A robot car has a turning head that carries a distance sensor. This is the head's bottom plate, from which everything else in the head stands. 3,000 a year.

Datum: the pan axis; y is positive rearward.

- Micro servo, output down on the axis. Its 22.7 x 12.2 mm case passes through the plate, long side along y, centred at y = 5.45. Its ears, 32.1 mm over all, rest on top, with M2 holes 28 mm apart.
- Three M3 pillars at (±17.5, -15) and (0, 24.5), carrying the top plate.
- An upright front plate, 4.5 mm thick, occupies y = -27.5 to -23 and has a central tab 23 mm wide and 4.5 mm long pointing down.
- The complete head weighs 54 g and swings 90 degrees each way at up to 500 degrees a second.
- Stay within 45 mm of the axis.
- The front plate's thickness varies by ±0.2 mm.

Laser-cut 4.5 mm acrylic suits a flat plate whose work is to place other parts. At 4.5 mm the front plate's tab ends flush below.

The servo drops into a 23.1 x 12.6 mm opening and hangs by its ears. Separate M2 holes would leave only 1.25 mm of acrylic between hole and opening, which would split. The screws therefore lie in 2.4 mm notches that run out of the opening, and the ears bear on the plate beside them.

The front tab's slot is 23.4 x 4.9 mm, so the thickest sheet still enters. The pillar holes are 3.4 mm.

The outline is 46 mm wide at the front and tapers to 18 mm at the rear, where only one pillar stands. Its furthest corner is 37.4 mm from the axis. The tightest web, 2.15 mm, lies between the rear servo notch and the rear pillar's hole.

The model, in CadQuery:

```python
"""Head floor."""

import cadquery as cq

PLATE, PLAY = 4.5, 0.4  # extruded acrylic to ISO 7823-2, 4.3 to 4.7 thick; play of a tab in its slot
M3_FREE, M2_FREE = 3.4, 2.4  # ISO 273 medium, for the screws of the pillars and of the servo
HEAD_HALF = [(18.5, -32.5), (23, -28), (23, 1), (9, 28.5)]
PILLARS = [(-17.5, -15), (17.5, -15), (0, 24.5)]
FACE_Y = -27.5
FACE_TAB = 23
SERVO_CASE = (22.7, 12.2)
SERVO_NOSE = 5.9
SERVO_HOLES = 28
SERVO_MID = SERVO_CASE[0] / 2 - SERVO_NOSE


def mirrored(half):
    """The whole outline of a symmetric plate from its +x half."""
    return [*half, *[(-x, y) for x, y in reversed(half)]]


def head_plate():
    return (
        cq.Workplane("XY")
        .polyline(mirrored(HEAD_HALF))
        .close()
        .extrude(PLATE)
        .faces(">Z")
        .workplane(origin=(0, 0, 0))
        .moveTo(0, FACE_Y + PLATE / 2)
        .rect(FACE_TAB + PLAY, PLATE + PLAY)
        .cutThruAll()
        .pushPoints(PILLARS)
        .hole(M3_FREE)
    )


plate = (
    head_plate()
    .faces(">Z")
    .workplane(origin=(0, 0, 0))
    .moveTo(0, SERVO_MID)  # the servo's seat
    .rect(SERVO_CASE[1] + PLAY, SERVO_CASE[0] + PLAY)
    .cutThruAll()
    .moveTo(0, SERVO_MID)
    .slot2D(SERVO_HOLES + M2_FREE, M2_FREE, 90)  # its screws lie in open notches, with no web to split
    .cutThruAll()
)

result = plate
```
